A keyboard tray folds out of a control panel while the machine behind is running. Your part closes the space behind it, so that no hand gets through. Two flat end plates, 332 mm apart, will be welded on at left and right.

Measure from the tray's hinge axis, which lies 6 mm in front of the panel's back:
- The panel's opening is 327 mm wide and runs from 1 mm below the axis to 209 mm above.
- The tray's side arms sweep a radius of 227 mm backward and upward, and hang 20 mm below the axis.
- A catch on the panel's back reaches 233 mm above the axis.
- M4 studs stand on the panel's back 40 mm below and 251 mm above the axis, at the middle and 150 mm to either side. Each has a foot 5.5 mm across and 0.8 mm high.

The keyboard's lead, 3.5 mm thick, leaves upward through a grommet for a 20 mm hole. Expect a push of 100 N by hand. Twenty a year.

The sweep of the arms sets the inside. They reach 221 mm behind the panel, so the box is 225 mm deep. Its floor lies 28 mm below the hinge axis, 8 mm under the arms. Its top lies 239 mm above, which clears the arms by about 13 mm and the catch by 6.

Floor, back and top are one strip of 1.5 mm DC01, 332 mm wide, laser-cut and folded four times. The last folds turn out 19 mm flanges that lie on the panel's back. The ends stay open for the welded plates, which also keep the strip from spreading under a push.

Six 7 mm holes go over the M4 studs, because the welded box won't be exact. Round the studs' 5.5 mm feet they float 0.75 mm each way, so the spacing of holes and studs may differ by 1.5 mm. An error of 0.5 mm in the box and as much in the studs takes up 1 mm of that. The 20 mm grommet hole is in the top, near the back, where the lead has room to loop as the tray swings.

CAD program (CadQuery, mm):

```python
"""Tray box. Floor, back and top, with a flange above and below; y from the control panel's back, z from the middle of the box's height, 105.5 above the hinge axis."""

import cadquery as cq


class Field:
    """A rectangle on the control panel, seen from outside: x from the panel's middle, z from the ground under the machine, where the hinge axis lies at 1024."""

    def __init__(self, x0, x1, z0, z1):
        self.x0, self.x1, self.z0, self.z1 = x0, x1, z0, z1

    w = property(lambda f: f.x1 - f.x0)
    h = property(lambda f: f.z1 - f.z0)


SHEET = 1.5
TRAY_BOX, TRAY_BOX_DEPTH, TRAY_BOX_FLANGE = Field(-166, 166, 996, 1263), 225, 19  # its inside; it shuts the tray's opening off from the machine
TRAY_BOX_HOLE, TRAY_BOX_STUDS = 7, (150, TRAY_BOX.h + 2 * 12, 3, 2)  # pitch and count in x and z
KEYBOARD_LEAD, GROMMET_HOLE = (-100, 190), 20  # where the keyboard's lead leaves the box's top

half, depth = TRAY_BOX.h / 2, TRAY_BOX_DEPTH
rim = half + TRAY_BOX_FLANGE

# the bent sheet, with inside radii of one thickness
box = (
    cq.Workplane("YZ")
    .polyline([
        (0, rim), (0, half), (depth, half), (depth, -half), (0, -half), (0, -rim),
        (SHEET, -rim), (SHEET, -half - SHEET), (depth + SHEET, -half - SHEET),
        (depth + SHEET, half + SHEET), (SHEET, half + SHEET), (SHEET, rim),
    ])
    .close()
    .extrude(TRAY_BOX.w / 2, both=True)
)
box = (
    box.edges("|X exc (<Y or >Y)")
    .filter(lambda e: abs(e.Center().z) < rim - 1)
    .fillet(SHEET)
)
box = (
    box.edges("|X and (<Y or >Y)")
    .filter(lambda e: abs(e.Center().z) < rim - 1)
    .fillet(2 * SHEET)
)

# stud holes in the flanges
box = box.cut(
    cq.Workplane("XZ")
    .rarray(*TRAY_BOX_STUDS)
    .circle(TRAY_BOX_HOLE / 2)
    .extrude(-SHEET)
)

# grommet hole in the top
box = box.cut(
    cq.Workplane("XY", origin=(0, 0, half))
    .moveTo(*KEYBOARD_LEAD)
    .circle(GROMMET_HOLE / 2)
    .extrude(SHEET)
)

result = box
```
